A spinning toy of 29 g needs a top cover that closes its foam pod, passes the motor's reaction into the foam and carries the swivel of a handle. Datum: the spin axis and the floor; azimuths anticlockwise from +x.
- Pod: bore 36.5, outside 43.6, top at height 59.5.
- Foam vanes at 90, 210 and 330 degrees. Along their middle the upper face falls from height 52 at radius 24 to 45 at radius 48, and rises anticlockwise at about 49 degrees.
- Circuit board: top at 54.2, with 1.7 mm holes at radius 14.9 on the same azimuths, over hollow support towers.
- Swivel: 5.0 mm shank between a collar at 68.4 and a 9 mm clip at 59.5.
- Switch lever 2 x 1.5 at y = -7.7, travel 2 along x. Charging socket 7.5 x 2.5 at y = -12.9, top at 60.7.
- Motor can, 8.5 mm, at 30 degrees, radius 9.6, top at 49.55: it needs air and must not creep upward. The board is cut away above it, 5.6 wide, from radius 8 outward.
- Torque 6 mN m; falls from 1.5 m. Yearly need 300,000.

Falls and thin walls suit polypropylene, injection moulded with walls of about 1 mm. All openings face up or down, so the mould needs no side cores.

The rim is 37.3 mm across and squeezes into the foam bore. Three arms bear on the pod's rim 0.3 mm below its free height, and each ends in a 1 mm fin that follows the vane's upper face. At about 37 mm radius each fin carries only 6 / 3 / 37 = 0.05 N, which foam takes easily.

Under each arm a post stands on the board, with a 1.1 mm pilot for a 1.4 mm thread-forming screw from the tower below. The screws clamp board and foam together.

The boss is 8.5 mm long in the swivel's 8.9 mm, which leaves 0.4 mm of float. Its bore is 5.2 mm at the top and widens downward with the draft. Sixteen slots let air to the motor, and a rib ends 0.4 mm above its can. A hood surrounds the charging socket.

The model, in FreeCAD:

```python
"""Cap."""

import math
import FreeCAD as App
import Part
from FreeCAD import Vector

SECTORS = 3
SECTOR = 360 / SECTORS
DRAFT = 0.6
SLOPE = math.tan(math.radians(DRAFT))
ABS_WALL, PP_WALL = 0.95, 1
LEAD_IN = 0.3
RING_R = 70
VANE_T = 4.2
HUMP_AT, PEAK_AT = 270, 330
PEAK_VANE = [(16, 7.5, 54.4, -5, 43.5, 1), (24, 8, 56.5, -5.7, 40.8, 1.2), (32, 9.2, 57.7, -6.2, 38, 1.3), (40, 11.2, 57.4, -6.7, 35.2, 1.3),
             (48, 13.6, 55.5, -7.2, 32.4, 1.3), (56, 15.2, 52.9, -7.7, 29.5, 1.3), (64, 16, 50, -8.1, 26.8, 1.2)]
POD_R = 21.8
POD_BORE_R = 18.25
POD_TOP = 59.5
SQUEEZE, BORE_SQUEEZE = 0.3, 0.4  # of the foam: under a moulding that bears on it, and round the cap and the chassis
ARM_AT = PEAK_AT
CAP_R, CAP_Z, CAP_TOP = POD_BORE_R + BORE_SQUEEZE, 55.5, 59.9
BOSS_D, BOSS_BORE, BOSS_Z, BOSS_TOP = 7.2, 5.2, 59.5, 68
GATE_POCKET = (1.4, 2, 0.4)  # keeps the gate's scar clear of the collar
DOME = [(CAP_R - 0.9, 57.3), (12, 59.8), (5.8, 61.5)]  # (r, z) of its upper face
SLOTS = [[(8.5, 0.8), (16.3, 0.8), (15.7, 4.4), (8.3, 2.6)],  # (u, v), either side of the middle of a sector; the hood stands in place of the first
         [(8.4, 5.7), (15.3, 5.9), (14.2, 8.4), (7.6, 6.3)], [(9.4, 7.9), (13.5, 9.5), (11.6, 11.7), (8.7, 8.5)]]
ARM_W, ARM_FOOT_Z = 4.6, 46
ARM = [(12.5, 58.6, 0), (12.5, 62.3, 0), (16, 62.3, 2), (19.3, 64, 1.5), (24.7, 61.7, 1.8), (27, ARM_FOOT_Z, 0), (22.3, ARM_FOOT_Z, 0), (22, POD_TOP - SQUEEZE, 0), (CAP_R - 0.4, POD_TOP - SQUEEZE, 0), (CAP_R - 0.45, 57, 0)]
ARM_ROOM = [(CAP_R + 0.05, ARM_FOOT_Z - 1, 0), (CAP_R + 0.25, 63, 0), (24, 61.1, 1), (26.3, ARM_FOOT_Z - 1, 0)]
BLOCK_W = 6
BLOCK = [(7, 60.6, 0), (8, 62.9, 1), (14, 62.9, 1), (14.6, 58.2, 0)]
FIN = [(22.9, -3.4, 1), (50.5, -2.6, 1.2), (46, 2, 4), (22.9, 3.5, 1)]  # (u, v, corner radius)
FIN_LIFT = VANE_T / 2 + PP_WALL / 2 - 0.05
HOOD = (10.6, 5.2, 61)  # round the charging socket: width, depth, top
HOOD_STEP = (7.4, 2.6, 59.7)
MOTOR_L = 20
MOTOR_AT = 30  # as fitted, under the widest slots of the cap
FLOOR_Z = 28.6
MOTOR_Z = FLOOR_Z + ABS_WALL
STOP_U, STOP_L, STOP_GAP = 12.2, 2.4, 0.4  # foot of the cap's rib that keeps the motor in its socket
SCREW_R = 14.9
PILOT_D = 1.1
POST_D = 3.2
BOARD_T = 0.8
BOARD_Z = 53.4
BOARD_TOP = BOARD_Z + BOARD_T
SWITCH_Y = -7.7
LEVER = (2, 1.5, 5)
LEVER_TRAVEL = 2
USB_Y = -12.9
USB = (7.5, 2.5, 6.5)
ORIGIN, UP = Vector(0, 0, 0), Vector(0, 0, 1)


def rounded_outline(corners):
    """A face through corners (x, y, radius)."""
    points = [Vector(x, y, 0) for x, y, radius in corners]
    bends = []
    for i, point in enumerate(points):
        radius = corners[i][2]
        back = (points[i - 1] - point).normalize()
        onward = (points[(i + 1) % len(points)] - point).normalize()
        half = back.getAngle(onward) / 2
        reach = radius / math.tan(half)
        middle = point + (back + onward).normalize() * (radius / math.sin(half) - radius)
        bends.append((point + back * reach, middle, point + onward * reach))
    edges = []
    for i, bend in enumerate(bends):
        edges.append(Part.LineSegment(bends[i - 1][2], bend[0]).toShape())
        if corners[i][2]:
            edges.append(Part.Arc(*bend).toShape())
    return Part.Face(Part.Wire(edges))


def rounded_rectangle(width, depth, radius, y):
    """A face centred on (0, y)."""
    return rounded_outline([(-width / 2, y - depth / 2, radius), (width / 2, y - depth / 2, radius),
                            (width / 2, y + depth / 2, radius), (-width / 2, y + depth / 2, radius)])


def camber_line(row):
    """The middle line of one section of a vane or blade, as a circle through its -v and +v edges."""
    left, right = (Vector(end[0], end[1], 0) for end in sorted([row[1:3], row[3:5]]))
    along = (right - left).normalize()
    return Part.Circle(left, (left + right) * 0.5 + Vector(-along.y, along.x, 0) * row[5], right)


def height(row, v, lift):
    """z at v of the surface that lies lift above a section's camber line."""
    line = camber_line(row)
    return line.Center.y + math.sqrt((line.Radius + lift) ** 2 - (v - line.Center.x) ** 2)


def beneath(rows, lift, left, right):
    """All that lies under the surface lift above a vane's camber lines, from v = left to right."""
    sections = []
    for row in rows:
        u = row[0]
        arc = [Vector(u, v, height(row, v, lift)) for v in (left, (left + right) / 2, right)]
        sides = Part.makePolygon([arc[2], Vector(u, right, -1), Vector(u, left, -1), arc[0]])
        sections.append(Part.Wire([Part.Arc(*arc).toShape()] + sides.Edges))
    return Part.makeLoft(sections, True, False, False, 8)


def drafted_rib(corners, width, edge=0):
    """An outline in the plane of u and z, as a rib that narrows upward."""
    outline = rounded_outline(corners)
    low, high = min(c[1] for c in corners) - 0.1, max(c[1] for c in corners) + 0.1
    top = width - 2 * SLOPE * (high - low)
    outline.rotate(ORIGIN, Vector(1, 0, 0), 90)
    outline.translate(Vector(0, -width, 0))
    taper = Part.Face(Part.makePolygon([Vector(0, -width / 2, low), Vector(0, width / 2, low), Vector(0, top / 2, high),
                                        Vector(0, -top / 2, high), Vector(0, -width / 2, low)]))
    rib = outline.extrude(Vector(0, 2 * width, 0)).common(taper.extrude(Vector(RING_R, 0, 0)))
    if edge:
        back = []
        for face in rib.Faces:
            u0, u1, v0, v1 = face.ParameterRange
            if face.normalAt((u0 + u1) / 2, (v0 + v1) / 2).z > 0.1:
                back += face.Edges
        rib = rib.makeFillet(edge, [e for e in back if abs(e.CenterOfMass.y) > top / 2 - 0.1])
    return rib


def arm_with_fin():
    """Reaches over the pod's rim, and lays a fin on the vane that takes the motor's torque."""
    rib = drafted_rib(ARM, ARM_W, 0.7)
    under, over = (beneath(PEAK_VANE, FIN_LIFT + side * PP_WALL / 2, -4, 4.5) for side in (-1, 1))
    middle = beneath(PEAK_VANE, FIN_LIFT, -4.5, 5)
    plan = rounded_outline(FIN)
    fin = plan.extrude(Vector(0, 0, POD_TOP + 5)).common(over).cut(under)
    outside = Part.makeBox(RING_R, 20, 80, Vector(POD_R - 1, -10, -2))
    return rib.cut(middle.common(outside)).fuse(fin).removeSplitter()


def cap_rooms():
    """The hollows under one arm: in its block, round its screw post and in its leg."""
    roof, top = ARM[1][1] - PP_WALL, BLOCK[1][1] - PP_WALL
    block = [(BLOCK[0][0] + 0.3, 57, 0), (BLOCK[1][0] + 0.6, top, 0), (BLOCK[2][0] - 0.8, top, 0), (BLOCK[2][0] - 0.6, 57, 0)]
    neck = [(11, 56, 0), (11.1, roof, 0), (CAP_R - 1.1, roof, 0), (CAP_R - 1, 56, 0)]
    return [drafted_rib(corners, width - 2 * PP_WALL) for corners, width in ((block, BLOCK_W), (neck, ARM_W - 0.2), (ARM_ROOM, ARM_W))]


def motor_stop():
    """Hangs from the dome and the rim, through the board's notch, to just above the motor's can"""
    foot = MOTOR_Z + MOTOR_L + STOP_GAP
    corners = [(STOP_U, foot), (STOP_U + STOP_L, foot), (DOME[0][0] + 0.3, CAP_Z + 0.2), (DOME[0][0] + 0.3, DOME[0][1] - 0.6), (STOP_U - 0.2, DOME[1][1] - 0.6)]
    return drafted_rib([(u, -z, 0) for u, z in corners], PP_WALL + 0.1).mirror(ORIGIN, UP)


def cap_openings():
    """Cooling slots, and the ways for the switch's lever and the charging plug."""
    openings = [rounded_outline([(u, side * v, 0.3) for u, v in corners[::side]]).rotated(ORIGIN, UP, HUMP_AT + k * SECTOR)
                for k in range(SECTORS) for side in (-1, 1) for corners in (SLOTS if k else SLOTS[1:])]
    openings.append(rounded_rectangle(LEVER[0] + LEVER_TRAVEL + 1, LEVER[1] + 1, 0.4, SWITCH_Y))
    openings.append(rounded_rectangle(USB[0] + 0.8, USB[1] + 0.8, 0.5, USB_Y))
    return openings


def make_cap():
    arm, block, rooms, openings = arm_with_fin(), drafted_rib(BLOCK, BLOCK_W, 0.6), cap_rooms(), cap_openings()
    under = [(r, z - PP_WALL - 0.05) for r, z in DOME]
    stop, seat = motor_stop(), DOME[2][1]
    angles = [ARM_AT + k * SECTOR for k in range(SECTORS)]

    boss = [DOME[2], (5.5, seat + 0.6), (4.5, seat + 0.6), (4.2, seat + 1.2), (BOSS_D / 2 + 0.06, seat + 1.2), (BOSS_D / 2, BOSS_TOP), (BOSS_BORE / 2 + 0.1, BOSS_TOP), (BOSS_BORE / 2, BOSS_TOP - LEAD_IN),
            (BOSS_BORE / 2 + SLOPE * (BOSS_TOP - BOSS_Z), BOSS_Z + LEAD_IN), (BOSS_BORE / 2 + LEAD_IN, BOSS_Z), (BOSS_D / 2, BOSS_Z), (BOSS_D / 2 + 0.3, seat - 0.3), (5, seat - 0.3), under[2]]
    rim = [under[0], (DOME[0][0] + 0.03, CAP_Z), (CAP_R - LEAD_IN, CAP_Z), (CAP_R - 0.05, CAP_Z + 0.6), (CAP_R, CAP_TOP), (DOME[0][0] + 0.05, CAP_TOP), DOME[0]]
    edges = [Part.Arc(*[Vector(r, 0, z) for r, z in DOME]).toShape()]
    edges += Part.makePolygon([Vector(r, 0, z) for r, z in boss]).Edges
    edges.append(Part.Arc(*[Vector(r, 0, z) for r, z in under[::-1]]).toShape())
    edges += Part.makePolygon([Vector(r, 0, z) for r, z in rim]).Edges
    cap = Part.Face(Part.Wire(edges)).revolve(ORIGIN, UP, 360)

    # hood of the charging socket, with its step and two lugs
    hood = rounded_rectangle(HOOD[0], HOOD[1], 0.8, USB_Y)
    hood.translate(Vector(0, 0, HOOD[2]))
    hood = max(hood.extrude(Vector(0, 0, -10)).cut(cap).Solids, key=lambda s: s.CenterOfMass.z)
    step = rounded_rectangle(HOOD_STEP[0], HOOD_STEP[1], 0.4, USB_Y - HOOD[1] / 2 - HOOD_STEP[1] / 2 + 0.3)
    step.translate(Vector(0, 0, HOOD_STEP[2]))
    step = step.extrude(Vector(0, 0, -2.4))
    lugs = [Part.makeCone(0.55, 0.45, 0.6, Vector(side * (HOOD[0] - 1.2) / 2, USB_Y + HOOD[1] / 2 - 0.8, HOOD[2])) for side in (-1, 1)]
    cap = cap.fuse(hood).fuse(step).fuse(lugs).removeSplitter()

    cap = cap.fuse([shape.rotated(ORIGIN, UP, angle) for angle in angles for shape in (arm, block)]).removeSplitter()
    cap = cap.cut([room.rotated(ORIGIN, UP, angle) for angle in angles for room in rooms])
    cap = cap.fuse(stop.rotated(ORIGIN, UP, MOTOR_AT)).removeSplitter()
    cap = cap.cut([opening.extrude(Vector(0, 0, BOSS_TOP)) for opening in openings])
    width, depth, deep = GATE_POCKET
    cap = cap.cut(Part.makeBox(width, depth, deep, Vector(-width / 2, (BOSS_D + BOSS_BORE) / 4 - depth / 2, BOSS_TOP - deep)))

    # screw posts, which hold the board down
    post_h = ARM[1][1] - PP_WALL / 2 - BOARD_TOP
    feet = [Vector(SCREW_R * math.cos(math.radians(angle)), SCREW_R * math.sin(math.radians(angle)), BOARD_TOP) for angle in angles]
    cap = cap.fuse([Part.makeCone(POST_D / 2, POST_D / 2 + SLOPE * post_h, post_h, foot) for foot in feet]).removeSplitter()
    cap = cap.cut([Part.makeCone(PILOT_D / 2, PILOT_D / 2 - SLOPE * post_h, post_h - PP_WALL / 2, foot) for foot in feet])
    cap = cap.cut([Part.makeCone(PILOT_D / 2 + LEAD_IN, PILOT_D / 2, LEAD_IN, foot) for foot in feet])
    return cap.removeSplitter()


result = make_cap()
Part.show(result)
```
